Under each motor of a spraying drone, a cap closes the motor's mount round the arm, and on some arms a spray nozzle hangs from it. Datum: the point on the arm's axis below the motor shaft, with x outward and z up.

- The arm is a 40 mm tube with a 1.5 mm wall.
- The mount covers the tube's upper half and has four M4 threads at x = ±24, y = ±26.5. Its flat underside is at z = 0.5.
- The nozzle's foot has a flat flange, 54 × 28 mm, at z = -32. Its two M3 screws are at x = -26 and x = 14. It must not rock when plants brush the nozzle.
- The motor lifts with 175 N and twists the mount with 6.6 N m about the vertical.
- Spray drips on it all day.
- One design serves all arms: 1,200 a year.

The motor pulls its mount upward, so this cap is what holds the mount down: 175 N, or 44 N on each screw. Grip on the tube matters more than strength, and the cap ends 0.5 mm short of the arm's axis so that the screws close on the tube and not on the mount.

The shape is the same all along the arm, so it is a 64 mm slice of 6063 profile, drilled and tapped. The shell round the tube is 3 mm thick, with ears 6.5 mm thick for the M4 screws.

A keel 10 mm wide runs down to the nozzle's flange. It leaves 12 mm of metal below the tube, enough for blind M3 threads 8 mm deep that don't break into the bore. A keel alone would let the flange tip, so a 2.5 mm rib stands on each side, 11.5 mm from the middle, and ends at the same level.

The model, in OpenSCAD:

```openscad
// Mount cap.

$fn = 192;

TUBE_D = 40;
CLAMP_SPLIT = 0.5;
MOUNT_W = 62;
MOUNT_EAR = 7;
MOUNT_CAP_L = 64;
MOUNT_CAP_WALL = 3;
KEEL_W = 10;
KEEL_Z = -32;
KEEL_RIB_Y = 11.5;
KEEL_RIB_T = 2.5;
MOUNT_SCREW_X = 24;
MOUNT_SCREW_Y = 26.5;
MOUNT_SCREW_CLEAR = 4.5;  // M4
NOZZLE_X = -6;
FOOT_SCREW_X = 20;
FOOT_SCREW_D = 3;
FOOT_SCREW_PITCH = 0.5;
FOOT_SCREW_DEPTH = 8;
FILLET = 0.8;
SIDES = [1, -1];
eps = 1;

// Blind tapped holes run on at the core size for three pitches, and end in the drill's point.
module tapped_hole(d, pitch, depth) {
    core = d - pitch;
    deep = depth + 3 * pitch;
    rotate_extrude()
        polygon([
            [0, -eps], [d / 2, -eps], [d / 2, depth],
            [core / 2, depth], [core / 2, deep], [0, deep + 0.3 * core]
        ]);
}

module mount_cap_outline() {
    circle(d = TUBE_D + 2 * MOUNT_CAP_WALL);
    square([MOUNT_W, 2 * MOUNT_EAR], center = true);
    square([KEEL_W, -2 * KEEL_Z], center = true);
    for (s = SIDES)  // the ribs keep the nozzle's foot from rocking
        translate([s * KEEL_RIB_Y, 0])
            square([KEEL_RIB_T, -2 * KEEL_Z], center = true);
}

module mount_cap_section() {
    difference() {
        // outer corners, then inner corners
        offset(r = FILLET) offset(delta = -FILLET)
            offset(r = -FILLET) offset(delta = FILLET)
                mount_cap_outline();
        translate([-MOUNT_W, -CLAMP_SPLIT])
            square([2 * MOUNT_W, MOUNT_W]);
        circle(d = TUBE_D);
    }
}

difference() {
    rotate([90, 0, 90])
        linear_extrude(MOUNT_CAP_L, center = true)
            mount_cap_section();

    for (x = SIDES * MOUNT_SCREW_X, y = SIDES * MOUNT_SCREW_Y)
        translate([x, y, -MOUNT_EAR - eps])
            cylinder(d = MOUNT_SCREW_CLEAR, h = MOUNT_EAR + eps);

    for (s = SIDES)
        translate([NOZZLE_X + s * FOOT_SCREW_X, 0, KEEL_Z])
            tapped_hole(FOOT_SCREW_D, FOOT_SCREW_PITCH, FOOT_SCREW_DEPTH);
}
```
